Tools of up to 10 kg are bolted to the end of a robot arm through this part, which sits on a force sensor. z = 0 is the sensor's face, positive towards the tool.

- Tool side: a face to ISO 9409-1-50-4-M6 at z = 12, with four M6 threads on a 50 mm circle, a 6 mm dowel hole on the same circle 45° from one of them, a 31.5 mm H7 recess and a 63 mm spigot.
- Sensor: 70 mm across, with four M4 threads 10 mm deep, also on a 50 mm circle, the first 22.5° from the dowel hole. Nothing may stand out of the tool face.
- Round the sensor is a fixed rim, 76 to 89 mm across, 1.4 mm behind z = 0. Soft foam between rim and part keeps water out. They must not touch.
- Load: 100 N and 10 N m.
- 10 a year.

The standard fixes the tool face, so the question is how to reach the sensor through it. Both hole patterns share a 50 mm circle. Turned 22.5° apart, their centres lie 9.75 mm from each other. A countersink 9.4 mm wide then leaves about 2 mm to the next M6 thread or the dowel hole. Countersunk M4 × 20 screws sit just below the face and enter the sensor by about 8 mm.

The part is turned from 6061-T6. Its 63 mm spigot and 31.5 mm recess are both 6 mm deep, which leaves a 6 mm web in the middle. The M6 threads run through the full 12 mm, twice the screw's diameter, which suits aluminium that is used often. They open onto the sensor, so a tool's screws may enter by 11 mm at most: one that enters by more than 12 mm jams on the sensor before it clamps the tool.

Behind the spigot, a 6 mm disc widens to 89 mm. It covers the fixed rim and gives the foam a flat face to seal on. The back is flat all over, so only the sensor and the foam touch it. But nine holes run through the part inside the foam's ring, and from them water could creep between part and sensor, past the foam. So when the part is mounted, a thin ring of flange sealant goes on its back, 60 to 68 mm across: outside the holes, which reach to 56 mm, and within the sensor's edge. The screws press it to a film. Whenever the part comes off, both faces are cleaned and the ring is laid anew.

The part in CadQuery (millimetres):

```python
"""Tool flange. The tool face to ISO 9409-1-50-4-M6.

Here z points away from the tool: the sensor's face is at z = -47, and the tool face at z = -59.
"""

import cadquery as cq

CLEAR = {2.5: 2.9, 3: 3.4, 4: 4.5, 5: 5.5, 6: 6.6, 8: 9, 10: 11}
SINK = 2.24  # a countersunk head, in screw diameters
SUNK = 0.2  # such a head lies this far under the tool face
TIGHT = 0.02  # play of the tool's dowel in its hole
LEAD_IN = 0.5

SMALL_D = 90  # housing
SMALL_AXIS = 58  # output face to the port's axis
TOOL_LENGTH = 117
TOOL_FACE = SMALL_AXIS - TOOL_LENGTH
TOOL_BACK = -47  # of the tool flange; a ring of sealant, 60 to 68 across, closes its joint with the sensor
SENSOR_CIRCLE = 50
SENSOR_TURN = 22.5
ISO_CIRCLE, ISO_RECESS, ISO_SPIGOT, ISO_STEP, ISO_DOWEL = 50, 31.5, 63, 6, 6  # ISO 9409-1-50-4-M6

back, step = TOOL_BACK, TOOL_FACE + ISO_STEP

spigot = (
    cq.Workplane("XY", origin=(0, 0, TOOL_FACE))
    .circle(ISO_SPIGOT / 2)
    .circle(ISO_RECESS / 2)
    .extrude(ISO_STEP)
    .faces("<Z")
    .edges()
    .chamfer(LEAD_IN)
)
part = (
    cq.Workplane("XY", origin=(0, 0, step))
    .circle((SMALL_D - 1) / 2)
    .extrude(back - step)
    .faces("<Z")
    .edges()
    .chamfer(1)
    .union(spigot)
)

part = (
    part.copyWorkplane(cq.Workplane("XY", origin=(0, 0, back)))
    .polarArray(ISO_CIRCLE / 2, 45, 360, 4)
    .hole(6)
)
part = (
    part.copyWorkplane(cq.Workplane("XY", origin=(0, 0, back)))
    .pushPoints([(ISO_CIRCLE / 2, 0)])
    .hole(ISO_DOWEL + TIGHT)
)

# Screws into the sensor. They enter from the tool's side; those from the arm's side lie between them.
tool_side = cq.Plane(origin=(0, 0, TOOL_FACE), xDir=(1, 0, 0), normal=(0, 0, -1))
part = (
    part.copyWorkplane(cq.Workplane(tool_side))
    .polarArray(SENSOR_CIRCLE / 2, -SENSOR_TURN, 360, 4)
    .cskHole(CLEAR[4], 2 * (SINK * 2 + SUNK), 90)
)

result = part
```
